- Keeps dirt and knocks off the open mouth of a motor's power connector, from the factory until a cable is plugged in. It goes on and comes off by hand, and may be put back later.
- Datum: the shoulder where the connector's mouth begins.
- The mouth stands 17 mm out of the shoulder. Its first 3.5 mm are a plain neck 22 mm across; the rest carries an M23 × 1 outside thread.
- The contact pins end inside the mouth.
- The barrel behind the shoulder is 26.6 mm across.
- It must stay on through transport.
- 20,000 a year.

Screwing a cap over 13 mm of fine thread takes time, so this one snaps on. It is moulded in TPE, soft enough to stretch over the thread and to come off its core with an undercut.

The bore is 23.3 mm at the mouth, a loose fit on the thread. A bead near the mouth narrows it to 22.2 mm and drops into the 22 mm neck behind the thread. Passing the 23 mm thread stretches it by 0.8 / 22.2, under 4%. Ramps on both sides of the bead let the cap go on and come off again.

The inside is 18.5 mm deep, so the floor stays clear of the 17 mm mouth. The floor is 2 mm thick, and the side wall about 1.5 mm at the mouth.

Fingers need a hold, so the closed end has a 29.5 mm rim, wider than the barrel, with 30 grooves round it.

CAD program (build123d, mm):

```python
"""Protective cap. z = 0 is its mouth, which stands 0.5 mm in front of the connector's shoulder when fitted; +Z points to the closed end."""

from math import radians, tan
from build123d import *

DRAFT = 1
EDGE = 0.3
MOUTH_D = 23
CAP_D, CAP_L, CAP_RIM_D, CAP_RIM_T, CAP_RIBS, CAP_WALL = 26.6, 20.5, 29.5, 4.5, 30, 2
CAP_BEAD = 0.4
UNDERCUT_L = 3.5


def lean(height, angle=DRAFT):
    return height * tan(radians(angle))


def half_section(*points):
    """A section to revolve, from (radius, z) corners; a third number rounds that corner."""
    with BuildSketch(Plane.XZ) as section:
        with BuildLine():
            Polyline(*[p[:2] for p in points], close=True)
        make_face()
        for r, z, radius in (p for p in points if len(p) == 3):
            fillet(section.vertices().sort_by_distance((r, z, 0))[0], radius)
    return section.sketch


rim, floor = CAP_L - CAP_RIM_T, CAP_L - CAP_WALL
with BuildPart() as cap:
    with BuildSketch(Plane.XY.offset(rim)):
        Circle(CAP_RIM_D / 2)
    extrude(amount=CAP_RIM_T, taper=DRAFT)
    with BuildSketch(Plane.XY.offset(CAP_L)):
        with PolarLocations(CAP_RIM_D / 2 + 0.3, CAP_RIBS):
            Circle(1.1)
    extrude(amount=-CAP_RIM_T, taper=DRAFT, mode=Mode.SUBTRACT)
    with BuildSketch(Plane.XY.offset(rim)):
        Circle(CAP_D / 2)
    extrude(amount=-rim, taper=0.6)
    # A bead with a ramp on each side snaps behind the M23 thread
    bore, bead = MOUTH_D / 2 + 0.15, MOUTH_D / 2 - CAP_BEAD
    revolve(half_section((0, 0), (bore, 0), (bead, 1.4), (bead, 2.1), (bore, UNDERCUT_L - EDGE), (bore - lean(floor, 0.5), floor),
                         (0, floor)), Axis.Z, mode=Mode.SUBTRACT)
    # Two shallow rings in its face
    with BuildSketch(Plane.XY.offset(CAP_L)):
        for radius in (11, 5.5):
            Circle(radius)
            Circle(radius - 0.8, mode=Mode.SUBTRACT)
    extrude(amount=-0.2, mode=Mode.SUBTRACT)

result = cap.part
```
